- A grey band that finishes the lower edge of a white skirt shell, on the back part of a display figure.
- Datum: the skirt's vertical axis and its lower edge.
- Skirt outline at that edge: an oval of 171 mm half width and 137 mm half depth, merged with a circle of 140 mm radius. Over 121 mm of height the oval shrinks to 136 × 120 and the circle to 133. Wall: 2.5 mm.
- The band runs round the back to a side seam, and ends 45 mm in front of the axis. A matching front band starts 2 mm further on.
- Inside, a plate lies 5 mm above the edge. Its screw heads hang down to 2.6 mm above the edge, on an oval of 151 × 119 mm.
- Load: handling only. Two a year.

The band has to follow a merged oval and circle that also flare, and only two are needed a year. Nylon powder printing makes that curve without a mould, and a separate piece can be painted grey without masking the white skirt.

It is 7 mm tall and stands 1.5 mm proud of the skirt, so a small mismatch between two painted prints reads as an intended step. A tongue rises 3 mm inside the skirt, 0.3 mm clear of its wall, and places the band while the glue sets. The tongue ends 2 mm below the plate.

The inner face lies 6 mm inside the skirt's outline. That leaves a tongue 3.2 mm thick and a band 7.5 mm deep, and it passes well outside the screw heads.

The part in build123d (millimetres):

```python
"""Rear hem trim."""

from build123d import *

WALL = 2.5
SEAM = 1
WAIST_Z = 740
SKIRT_Z = 619
SKIRT_H = WAIST_Z - SKIRT_Z
FLARE_HEM, FLARE_WAIST, CORE_HEM_R, CORE_WAIST_R = (171, 137), (136, 120), 140, 133
SKIRT_SPLIT_Y = -46
TRIM_H = 7
TRIM_PROUD = 1.5
UP = (Align.CENTER, Align.CENTER, Align.MIN)
BIG = 500


def oval_loft(rows, ruled=False):
    with BuildPart() as body:
        for z, a, b in rows:
            with BuildSketch(Plane.XY.offset(z)):
                Ellipse(a, b)
        loft(ruled=ruled)
    return body.part


def at_height(hem, waist, z):
    return hem + (waist - hem) * z / SKIRT_H


def skirt_body(inset, low, high):
    """The solid skirt between two heights, its skin moved inward by inset."""
    with BuildPart() as body:
        add(oval_loft([(z, *(at_height(h, w, z) - inset for h, w in zip(FLARE_HEM, FLARE_WAIST))) for z in (low, high)], ruled=True))
        with Locations((0, 0, low)):
            Cone(*(at_height(CORE_HEM_R, CORE_WAIST_R, z) - inset for z in (low, high)), high - low, align=UP)
    return body.part


def keep_half(half):
    """Keeps what lies before or behind the skirt's side seams."""
    front = half == "front"
    with Locations((0, SKIRT_SPLIT_Y + (-SEAM if front else SEAM), 0)):
        Box(BIG, BIG, BIG, align=(Align.CENTER, Align.MAX if front else Align.MIN, Align.CENTER), mode=Mode.INTERSECT)


half = "rear"

with BuildPart() as trim:
    add(skirt_body(-TRIM_PROUD, -TRIM_H, 0))
    add(skirt_body(WALL + 0.3, 0, 3))  # locating tongue
    add(skirt_body(WALL + 3.5, -TRIM_H - 1, 4), mode=Mode.SUBTRACT)
    keep_half(half)

result = trim.part
```
